This guard keeps fingers from a belt pulley just beyond a rail's end and takes a 100 N push on its front; 200 a year, indoors. Take x outward from the rail's end, heights from the pulley's axis, depth back from the rail's front face. The pulley, 22 mm across, is at x = 31.5, from depth 6; its 8 mm shaft ends at depth 2. The rail is 20 mm deep, with its top 10 mm up. The belt, 5 mm wide at depth 10, passes up to 13 mm above and 11 mm below the axis; its opening may stand 4 mm above the rail. An end plate, 57 mm high and reaching x = 60, fills depth 20 to 23, with notches 7 mm wide and 2.5 mm deep at x = 43, top and bottom. Four M5 locknuts stand on its front at x = 8 and 55, 23.6 mm above and below the axis, and their screws end at depth 12. An M5 screw enters the rail at x = −6, level with the axis. A face with two 3 mm pegs and a rim with a 0.9 x 1 mm spigot are glued on.

At 200 a year a mould would not pay, so I print the guard in black ABS. It is a box 64 x 65 mm and 23 mm deep with 2 mm walls. A fourth wall closes it against the rail's end, with a window for the belt that stands 4 mm above the rail.

A push must not hang on the one screw. Four ribs therefore stand on the end plate, on about 52 mm² in all, so 100 N presses with 2 MPa. Low ribs cross the floor on each side of the shaft's end and stiffen it. How the printed layers take the push is to be tested.

Two of the ribs carry 6 mm keys, which enter the plate's notches with 0.5 mm of play and are chamfered to find them. A tab, 12 x 20 mm, takes the screw. The front has two 3.3 mm holes for the pegs, and the walls have a rebate for the spigot.

The model, in CadQuery:

```python
"""Motor cover. x is outward from the rail's end and y the height from the pulley's axis; z = 0 is the cover's front, 2 mm before the rail's front face."""

import cadquery as cq

RAIL_W = 20
RAIL_H = 80
CELL = 20
SLOT_Z = [CELL / 2 + CELL * k for k in range(RAIL_H // CELL)]
AXIS_Z = SLOT_Z[-1]  # the pulley's axis is level with the rail's top side slot
M5_CLEAR = 5.5
MOTOR_PLATE_H = 57
KEY_W, NOTCH_DEPTH, KEY_PLAY = 6, 2.5, 0.5  # the cover is keyed into two notches of the end plate
MOTOR_KEY_X = 43
MOTOR_COVER = (64, 65)
COVER_DEPTH = 23
COVER_WALL, COVER_R = 2, 2.5
FINGER_GAP, WINDOW_SILL = 4, 7.5  # the belt's way in stands 4 above the rail, a slot that ISO 13857 allows 2 mm from a nip
WINDOW_H = 2 * (RAIL_H + FINGER_GAP - AXIS_Z)
RIB_W = 12  # the ribs stand on the end plate, take a push into it and spare the tab
KEY_H, COVER_LEAD_IN = 24.75, 1  # the keys end just short of the plate's back; they and the edges that pass the rail's end are chamfered
END_RIB_W, END_RIB_PITCH = 8, 28  # against the cover's far wall
FLOOR_RIB_H, FLOOR_RIB_PITCH = 4, 16  # across the motor cover's floor, each side of the shaft's end
PEG_D = 3
PEG_INSET = 10
GLUE_GAP = 0.15
SPIGOT_T, SPIGOT_H = 0.9, 1  # the rim's spigot sits in a rebate of the walls
TAB_T, TAB_L, TAB_H, TAB_R, TAB_HOLE_X = 2, 12, 20, 2.5, 6
ON = (True, True, False)


def cover_front(length, height):
    """With the tab that is screwed to the rail; x = 0 is the rail's end."""
    tab = (
        cq.Workplane("XY")
        .box(TAB_L, TAB_H, TAB_T, centered=ON)
        .edges("|Z and <X")
        .fillet(TAB_R)
        .translate((-TAB_L / 2, 0, 0))
    )
    return (
        cq.Workplane("XY")
        .box(length, height, TAB_T, centered=(False, True, False))
        .edges("|Z")
        .fillet(COVER_R)
        .union(tab)
        .pushPoints([(-TAB_HOLE_X, 0)])
        .circle(M5_CLEAR / 2)
        .cutBlind(TAB_T)
    )


def cover_walls(length, height, depth, thickness=COVER_WALL, closed=False):
    """The three walls that reach round the end plate, or so much of them from the inside; closed: with the fourth, against the rail's end."""

    def block(inset):
        return (
            cq.Workplane("XY")
            .box(length - 2 * inset, height - 2 * inset, depth, centered=ON)
            .edges("|Z")
            .fillet(COVER_R - inset)
            .translate((length / 2, 0, 0))
        )

    walls = block(COVER_WALL - thickness).cut(block(COVER_WALL))
    if not closed:
        walls = walls.cut(cq.Workplane("XY").box(2 * COVER_R, height - 2 * COVER_WALL, depth, centered=ON))
    return walls


def cover_pegs(length, height):
    return [(PEG_INSET, PEG_INSET - height / 2), (length - PEG_INSET, height / 2 - PEG_INSET)]


def rail_lead_in(z, height):
    """The chamfer on an edge that passes the rail's end."""
    return (
        cq.Workplane("XZ")
        .polyline([(0, z), (0, z - COVER_LEAD_IN), (COVER_LEAD_IN, z)])
        .close()
        .extrude(height / 2, both=True)
    )


def cover_key(thickness):
    return (
        cq.Workplane("XY")
        .box(KEY_W, thickness, KEY_H, centered=ON)
        .faces(">Z")
        .edges()
        .chamfer(COVER_LEAD_IN)
    )


def cover(length, height, plate_h, key_x):
    """Front, walls, a fourth wall against the rail's end with a window for the belt, and four ribs on the end plate, two with keys that enter it."""
    to_plate = TAB_T + RAIL_W
    rib_t = (height - plate_h) / 2 - COVER_WALL + NOTCH_DEPTH - KEY_PLAY
    rib_pitch = height - 2 * COVER_WALL - rib_t
    rebate = cover_walls(length, height, SPIGOT_H, SPIGOT_T + GLUE_GAP).translate((0, 0, COVER_DEPTH - SPIGOT_H))
    window = (
        cq.Workplane("XY")
        .box(COVER_WALL, WINDOW_H, COVER_DEPTH, centered=ON)
        .translate((COVER_WALL / 2, 0, WINDOW_SILL))
    )
    key = cover_key(rib_t - GLUE_GAP)
    key_y = (rib_pitch - GLUE_GAP) / 2
    end_x = length - COVER_WALL - rib_t / 2
    return (
        cover_front(length, height)
        .pushPoints(cover_pegs(length, height))
        .circle(PEG_D / 2 + GLUE_GAP)
        .cutBlind(TAB_T)
        .union(cover_walls(length, height, to_plate, closed=True))
        .union(cover_walls(length, height, COVER_DEPTH))
        .cut(rebate)
        .cut(window)
        .cut(rail_lead_in(to_plate, height - 2 * COVER_WALL))
        .pushPoints([(key_x, -rib_pitch / 2), (key_x, rib_pitch / 2)])
        .box(RIB_W, rib_t, to_plate, centered=ON)
        .union(key.translate((key_x, -key_y, 0)))
        .union(key.translate((key_x, key_y, 0)))
        .pushPoints([(end_x, -END_RIB_PITCH / 2), (end_x, END_RIB_PITCH / 2)])
        .box(rib_t, END_RIB_W, to_plate, centered=ON)
    )


length, height = MOTOR_COVER
floor = cq.Workplane("XY", origin=(length / 2, 0, TAB_T))
result = (
    cover(length, height, MOTOR_PLATE_H, MOTOR_KEY_X)
    .union(
        floor.pushPoints([(0, -FLOOR_RIB_PITCH / 2), (0, FLOOR_RIB_PITCH / 2)])
        .box(length, COVER_WALL, FLOOR_RIB_H, centered=ON)
    )
    .union(
        floor.pushPoints([(-FLOOR_RIB_PITCH / 2, 0), (FLOOR_RIB_PITCH / 2, 0)])
        .box(COVER_WALL, height, FLOOR_RIB_H, centered=ON)
    )
)
```
